A small two-wheeled robot can nod forward when it stops or is pushed, and this piece must catch it before its bumper, which hangs 12 mm above the floor and 134 mm ahead of the wheel axis, touches down. It fits under the chassis plate, whose underside is 46 mm above the floor. With x rearward from the wheel axis, the plate has 3.3 mm through holes at x −43.5, y ±11.5 and 2.8 mm peg holes, 3.5 mm deep, at x −30, y ±11.5. The peg hole at y +11.5 is 0.5 mm longer along y. A rib 4 mm wide and up to 13 mm deep runs along its middle. Beside it hang two screw heads, 4.2 mm wide and 1.8 mm high, at x −42.25, y 4.75 and x −32.75, y −4.75. The room lies between x −115 and −12, within y ±50. The robot crosses 3 mm floor edges and enters 1 in 20 ramps. The floor may push up with 45 N. Kit blocks should fit on it: 15 mm grid, 4 mm round grooves with 3 mm mouths. Ten are needed a year.

The soles stand 6 mm off the floor. At the toe, 76 mm ahead of the axis, a nod that uses up those 6 mm lowers the bumper by 6 x 134 / 76 = 10.6 mm, less than its 12. The ramp takes 3.8 mm there, so 2.2 mm stays free.

A straight leg at one side ends in a foot with a sole bevelled by 3 mm. Beside it a skid raked at 30° comes down from the middle, so either slides over an edge going back. Going forward with the nose down, the foot's bevel clears a 3 mm edge. The skid's square end would rise only 2.5 mm above its sole and catch, so it is cut at 45° from the toe up and rises 3.7 mm. The nod takes 3.7 x 6 / 76 = 0.3 mm of that, and 3.4 mm is left. Two keels, one on each side of the plate's rib, run back to the screws and pegs and spread the load. They are cored out from above, and a slot with 0.3 mm of play clears the rib.

With grooves on so many sides, this shape suits powder printing in PA12. It is printed soles up, so the face against the plate comes out flat. Two 2.9 mm tapping screws hold it.

CAD program (CadQuery, mm):

```python
"""Skid frame. Leg, foot, raked skid and two keels; it straddles the plate's rib, and its soles are bevelled both ways."""

import math
import cadquery as cq

GRID = 15
HALF, LONG = GRID / 2, 2 * GRID
EDGE = 0.4  # chamfer on every block
GROOVE_D = 4
GROOVE_MOUTH = 3
GROOVE_DEPTH = 2.75  # face to the centre of the round
PEG_D = 2.5
PEG_L = 3
ANGLE = 30  # of the angle block
ANGLE_R = 17.5  # its apex to the middle of a face
END_PLAY = 0.3
TAPPING_PILOT = 2.3
PILOT_L = 9
TYRE_BORE, TYRE_CORD = 56, 3  # an O-ring in the rim
AXLE_Z = TYRE_BORE / 2 + TYRE_CORD
PLATE_L, PLATE_W = 180, 90
PLATE_FRONT = -75
PLATE_Z = AXLE_Z + GRID
SLOT_X = [PLATE_FRONT + HALF + GRID * k for k in range(PLATE_L // GRID)]
RIB_T, RIB = 4, [(PLATE_FRONT + 2, 3), (-45, 13), (35, 13), (75, 1)]  # under the spine, x and depth: it bears the nose and a push on the bumper
CLEARANCE, SKID_BEVEL = 6, 3  # they pass a floor's edges and a 1 in 20 ramp, and catch a nod before the bumper touches down
SKID_X, RAKED_BLOCKS = SLOT_X[1], (LONG, HALF)
SKID_TOE = -75.7  # x where the raked skid's end meets its sole
SKID_SCREWS, SKID_PEGS = [(-43.5, side * 11.5) for side in (-1, 1)], [(-30, side * 11.5) for side in (-1, 1)]
KEEL_POCKET = (10.5, 7.5, 8)
POST_X = SLOT_X[0]
X, Y, Z = cq.Vector(1, 0, 0), cq.Vector(0, 1, 0), cq.Vector(0, 0, 1)
SIN, COS = math.sin(math.radians(ANGLE)), math.cos(math.radians(ANGLE))
DOWN_STRUT, BEHIND_STRUT = cq.Vector(-SIN, 0, -COS), cq.Vector(COS, 0, -SIN)
ANGLE_FOOT = (BEHIND_STRUT - X) * ANGLE_R  # an angle block's lower face, from its upper one


def at(origin, z, x):
    """The place whose z and x axes point these ways."""
    return cq.Location(cq.Plane(origin=origin, xDir=x, normal=z))


def side_view(*points):
    return [(p.x, p.z) for p in points]


def groove(length):
    """The room of a groove up from z = 0, in the face towards +x."""
    return (
        cq.Workplane("XY")
        .moveTo(HALF - GROOVE_DEPTH, 0)
        .circle(GROOVE_D / 2)
        .extrude(length)
        .moveTo(HALF - GROOVE_DEPTH / 2, 0)
        .rect(GROOVE_DEPTH, GROOVE_MOUTH)
        .extrude(length)
    )


def blocks(*lengths, grooved=(0, 90, 180, 270)):
    """A row of blocks up from z = 0, with a seam between each two and a groove along the sides at these angles from x."""
    piece = cq.Workplane("XY")
    for k, length in enumerate(lengths):
        block = cq.Workplane("XY").box(GRID, GRID, length, centered=(True, True, False)).edges().chamfer(EDGE)
        piece = piece.union(block.translate((0, 0, sum(lengths[:k]))))
    for angle in grooved:
        piece = piece.cut(groove(sum(lengths)).rotate((0, 0, 0), (0, 0, 1), angle))
    return piece.val()


def wedge():
    """An angle block under z = 0."""
    return (
        cq.Workplane("XZ")
        .polyline(side_view(X * HALF, X * -HALF, ANGLE_FOOT - BEHIND_STRUT * HALF, ANGLE_FOOT + BEHIND_STRUT * HALF))
        .close()
        .extrude(HALF, both=True)
        .edges()
        .chamfer(EDGE)
    )


def rib(play=0):
    """Hangs under z = 0."""
    return (
        cq.Workplane("XZ")
        .polyline([(RIB[0][0], 0), *[(x, -depth - play) for x, depth in RIB], (RIB[-1][0], 0)])
        .close()
        .extrude(RIB_T / 2 + play, both=True)
    )


edge, keel_front = -PLATE_W / 2, SKID_X - HALF
plate_face = cq.Vector(0, 0, PLATE_Z)

# leg
frame = cq.Workplane(obj=blocks(PLATE_Z - CLEARANCE - GRID, GRID).moved(at((POST_X, edge + HALF, PLATE_Z), -Z, X)))
# foot, with a plain sole
frame = frame.union(blocks(GRID, HALF, grooved=(0, 90, 270)).moved(at((POST_X, edge + GRID, CLEARANCE + HALF), Y, Z)))
frame = frame.cut(
    cq.Workplane("XZ", origin=(0, edge, 0))
    .pushPoints([(POST_X + side * HALF, CLEARANCE) for side in (-1, 1)])
    .polygon(4, 2 * SKID_BEVEL)
    .extrude(edge)
)

frame = frame.union(wedge().translate((SKID_X, 0, PLATE_Z)))
frame = frame.union(blocks(*RAKED_BLOCKS).moved(at(plate_face + X * SKID_X + ANGLE_FOOT, DOWN_STRUT, BEHIND_STRUT)))
frame = frame.cut(cq.Workplane("XY").box(2 * PLATE_L, PLATE_W, CLEARANCE, centered=(True, True, False)))
# 45 degrees from the toe up: the square end would catch on a 3 mm edge
frame = frame.cut(
    cq.Workplane("XZ")
    .pushPoints([(SKID_TOE - HALF, CLEARANCE)])
    .polygon(4, 2 * HALF)
    .extrude(GRID, both=True)
)

for side in (-1, 1):
    keel = blocks(GRID, LONG, grooved=(90 - 90 * side, 270))
    frame = frame.union(keel.moved(at((keel_front, side * GRID, PLATE_Z - HALF), X, Y)))
    frame = frame.cut(  # cored out
        cq.Workplane("XY", origin=plate_face)
        .pushPoints([(x, side * (HALF + 2 + KEEL_POCKET[1] / 2)) for x in (SKID_X, SLOT_X[3])])
        .rect(KEEL_POCKET[0], KEEL_POCKET[1])
        .extrude(-KEEL_POCKET[2])
    )

frame = frame.cut(rib(END_PLAY).translate(plate_face))
frame = frame.cut(
    cq.Workplane("XY", origin=plate_face).pushPoints(SKID_SCREWS).circle(TAPPING_PILOT / 2).extrude(-PILOT_L)
)
frame = frame.union(
    cq.Workplane("XY", origin=plate_face)
    .pushPoints(SKID_PEGS)
    .circle(PEG_D / 2)
    .extrude(PEG_L)
    .faces(">Z")
    .edges()
    .chamfer(EDGE)
)

result = frame
```
